Each landing leg of a drone stands at right angles on a skid, and we need the joint. It is made of two pieces, one from either side; you design the piece. Both tubes are 18 mm in diameter with their axes in one plane, and the leg's end rests on the skid. The skid has a 2.2 mm hole in each side, square to that plane where the axes cross, for a 2.9 mm tapping screw that keeps it from sliding or turning.

In a hard landing 200 N comes up through the skid, at 21 degrees to the leg. Foam sleeves on the skid begin 21 mm from the leg's axis. District workshops should be able to swap it with a screwdriver and stock as few different pieces as possible. It lies in mud, water and pesticide. 16,000 pieces a year.

One shape serves both sides if each half brings what the other lacks. Beside the leg, 35 mm above the skid's axis, it has a clearance hole on one side and a screw boss on the other, each 14.5 mm out. Turned over, the two match, so there is one mould and one spare part.

Most of the landing load passes straight from skid to leg. The piece takes the part across the leg, 200 N x sin 21° = 72 N, and holds the tubes in line. Glass-filled nylon does that without corroding, and it takes tapping screws directly. The wall round the tubes is 2.8 mm and the ears are 3.7 mm thick.

Each half stops 0.3 mm short of the middle plane, so the screws close it on the tubes and not on its partner. It is 36 mm wide, which leaves 3 mm to the foam, and reaches 44 mm above the skid's axis, so it holds the lowest 35 mm of the leg. A boss in the middle takes the screw into the skid.

CAD program (FreeCAD, mm):

```python
"""Tee half. Half of the joint of leg (along y) and skid (along x). Each half has a clearance hole and a boss for the other half's screw."""

from math import atan2, degrees, radians, tan

import FreeCAD as App
import Part
from FreeCAD import Vector

DRAFT = 1
SKID_D = 18
LEG_D = 18
TEE_W, TEE_H, TEE_R, TEE_EAR_Y, TEE_EAR_Z, TEE_EAR_T = 36, 44, 11.8, 14.5, 35, 4


def post(d, z0, z1, draft=DRAFT):
    """A round boss or pin, d across at z0, that narrows toward z1."""
    length = abs(z1 - z0)
    way = Vector(0, 0, 1 if z1 > z0 else -1)
    return Part.makeCone(d / 2, d / 2 - length * tan(radians(draft)), length, Vector(0, 0, z0), way)


def oblong(x, y, radius, z):
    """The outline of a rectangle with rounded corners, at height z."""
    (x0, x1), (y0, y1), r = x, y, radius
    up = Vector(0, 0, 1)
    return Part.Wire([
        Part.makeLine(Vector(x0 + r, y0, z), Vector(x1 - r, y0, z)),
        Part.makeCircle(r, Vector(x1 - r, y0 + r, z), up, 270, 360),
        Part.makeLine(Vector(x1, y0 + r, z), Vector(x1, y1 - r, z)),
        Part.makeCircle(r, Vector(x1 - r, y1 - r, z), up, 0, 90),
        Part.makeLine(Vector(x1 - r, y1, z), Vector(x0 + r, y1, z)),
        Part.makeCircle(r, Vector(x0 + r, y1 - r, z), up, 90, 180),
        Part.makeLine(Vector(x0, y1 - r, z), Vector(x0, y0 + r, z)),
        Part.makeCircle(r, Vector(x0 + r, y0 + r, z), up, 180, 270),
    ])


def pad(x, y, radius, z0, z1, draft=DRAFT):
    """A rounded rectangle raised from z0 to z1, narrowing as it goes."""
    t = abs(z1 - z0) * tan(radians(draft))
    bottom = oblong(x, y, radius, z0)
    top = oblong((x[0] + t, x[1] - t), (y[0] + t, y[1] - t), radius - t, z1)
    return Part.makeLoft([bottom, top], True, True)


def block(x, y, z):
    return Part.makeBox(x[1] - x[0], y[1] - y[0], z[1] - z[0], Vector(x[0], y[0], z[0]))


def rod(d, start, end):
    """A level cylinder, with its seam along the underside."""
    way = Vector(*end) - Vector(*start)
    cylinder = Part.makeCylinder(d / 2, way.Length)
    turn = App.Rotation(Vector(0, 0, 1), degrees(atan2(way.y, way.x)))
    cylinder.Placement = App.Placement(Vector(*start), turn * App.Rotation(Vector(0, 1, 0), 90))
    return cylinder


TEE_GAP, TEE_SEAT = 0.3, 12.3

half = TEE_W / 2
tee = rod(2 * TEE_R, (-half, 0, 0), (half, 0, 0)).fuse(rod(2 * TEE_R, (0, 0, 0), (0, TEE_H, 0))).removeSplitter()
tee = tee.fuse(block((-half, half), (0, TEE_H), (0, TEE_EAR_T))).removeSplitter()
tee = tee.common(pad((-half, half), (-TEE_R - 1, TEE_H), 1, TEE_GAP, 15)).removeSplitter()
tee = tee.fuse([
    post(7.5, TEE_R - 2.5, TEE_SEAT, 3),
    post(6.2, 1, 9.5).translated(Vector(TEE_EAR_Y, TEE_EAR_Z, 0)),
]).removeSplitter()
tee = tee.cut([
    rod(SKID_D, (-half - 1, 0, 0), (half + 1, 0, 0)),
    rod(LEG_D, (0, 0, 0), (0, TEE_H + 1, 0)),
]).removeSplitter()
tee = tee.cut([
    post(3.4, TEE_SEAT, 5, 0.5),
    post(3.3, TEE_EAR_T, 0, 0.5).translated(Vector(-TEE_EAR_Y, TEE_EAR_Z, 0)),
    post(2.5, 0, 9.5, 0.5).translated(Vector(TEE_EAR_Y, TEE_EAR_Z, 0)),
]).removeSplitter()

result = tee
Part.show(result)
```
